This is the front member of the base frame of a tube guard, which lies on a carrier's deck and holds a 6.7 kg battery pack. Measure from the member's middle, x to the right. Two side members, 25 mm square tubes, run rearward from its ends on centrelines at x = ±212.5 and form flush corners with it. A closed 25 mm strut stands on its top at x = -8. The base's other members have no opening to the outside either. On its rear face a pack stop is held by M6 bolts at x = -186 and -90, and a sheet panel by M6 bolts at x = 33 and 92, all at mid-height. The bolts run front to back in spacer tubes 12 mm across, which take the tightening force. In a 3 g stop the pack pushes forward with 200 N. The frame is welded, then powder-coated, and stands in rain. Sixty are wanted yearly.

The corners are flush with 25 mm square side members, so the same section follows: S235 box tube, 25 x 25 x 2 mm, sawn at 45°. The long side is 450 mm and faces forward. Mitred corners leave no open tube ends for rain.

Four 12.2 mm holes pass through front and back for the spacer tubes, which are welded in and dressed flush. Without them an M6 bolt would draw the 2 mm walls together.

The pack's 200 N acts near x = -138. With the ends taken as free to turn, it bends the tube by 12 N m. Through a pair of holes the section modulus is about 710 mm³, which gives 17 MPa, so the holes do no harm.

A 3.2 mm vent in the top wall at x = -8 opens into the strut, so hot air can pass from it into this member. With that vent alone the air would get no further: strut and base form one closed hollow, and hot air would blow out through the last weld. So a second 3.2 mm hole leads to the open air, through the rear wall at x = -22 and mid-height, between the pack stop and the panel. It is plugged after coating to keep rain out.

CAD program (build123d, mm):

```python
"""Base cross."""

from build123d import *

WALL, CORNER, VENT = 2, 3, 3.2  # box tubes: wall, outer radius, vent hole
CRUSH_HOLE = 12.2
GUARD = 25
BASE_W = 450
STRUT_X = (-8, 70)
OUTLET_X = -22  # vent to the open air, between the pack stop and the panel
PACK_STOP_BOLTS, GUSSET_BOLTS = (-186, -90), (33, 92)
CUT, KEEP = Mode.SUBTRACT, Mode.INTERSECT
WAY = {"X": (1, 0, 0), "Y": (0, 1, 0), "Z": (0, 0, 1)}


def outline(points):
    """A polygon; a third number rounds that corner."""
    with BuildSketch() as sketch:
        Polygon(*[p[:2] for p in points], align=None)
        for x, y, radius in (p for p in points if len(p) == 3):
            fillet(sketch.vertices().sort_by_distance((x, y, 0))[0], radius)
    return sketch.sketch


def mirrored(half):
    """The corners of an outline that is symmetric about its upright axis."""
    return [*half, *[(-p[0], *p[1:]) for p in reversed(half)]]


def rect(u0, u1, v0, v1, radius=0):
    return outline([(u, v, radius) if radius else (u, v) for u, v in ((u0, v0), (u1, v0), (u1, v1), (u0, v1))])


def discs(d, centres=((0, 0),)):
    with BuildSketch() as sketch:
        with Locations(*centres):
            Circle(d / 2)
    return sketch.sketch


def pad(sketch, axis, start, end, mode=Mode.ADD):
    """Extrudes a sketch along X (drawn in y, z), Y (in x, z) or Z (in x, y)."""
    plane = {"X": Plane.YZ.offset(start), "Y": Plane.XZ.offset(-start), "Z": Plane.XY.offset(start)}[axis]
    extrude(plane * sketch, amount=abs(end - start), dir=Vector(WAY[axis]) * (1 if end > start else -1), mode=mode)


def drill(d, axis, centres, start=-1500, end=1500):
    pad(discs(d, centres), axis, start, end, CUT)


def box_tube(w, h, axis, start, end, wall=WALL):
    pad(rect(-w / 2, w / 2, -h / 2, h / 2, wall + CORNER - WALL), axis, start, end)
    pad(rect(wall - w / 2, w / 2 - wall, wall - h / 2, h / 2 - wall, CORNER - WALL), axis, start, end, CUT)


def mitred_tube(size, length):
    """A frame member along X with mitred ends; its long side lies at -Y."""
    box_tube(size, size, "X", -length / 2, length / 2)
    pad(outline(mirrored([(length / 2 + 1, -size / 2 - 1), (length / 2 - size - 1, size / 2 + 1)])), "Z", -size, size, KEEP)


with BuildPart() as part:
    mitred_tube(GUARD, BASE_W)
    drill(CRUSH_HOLE, "Y", [(x, 0) for x in PACK_STOP_BOLTS + GUSSET_BOLTS])
    drill(VENT, "Z", [(STRUT_X[0], 0)], 0, GUARD)
    drill(VENT, "Y", [(OUTLET_X, 0)], 0, GUARD)  # rear wall only; plugged after coating

result = part.part
```
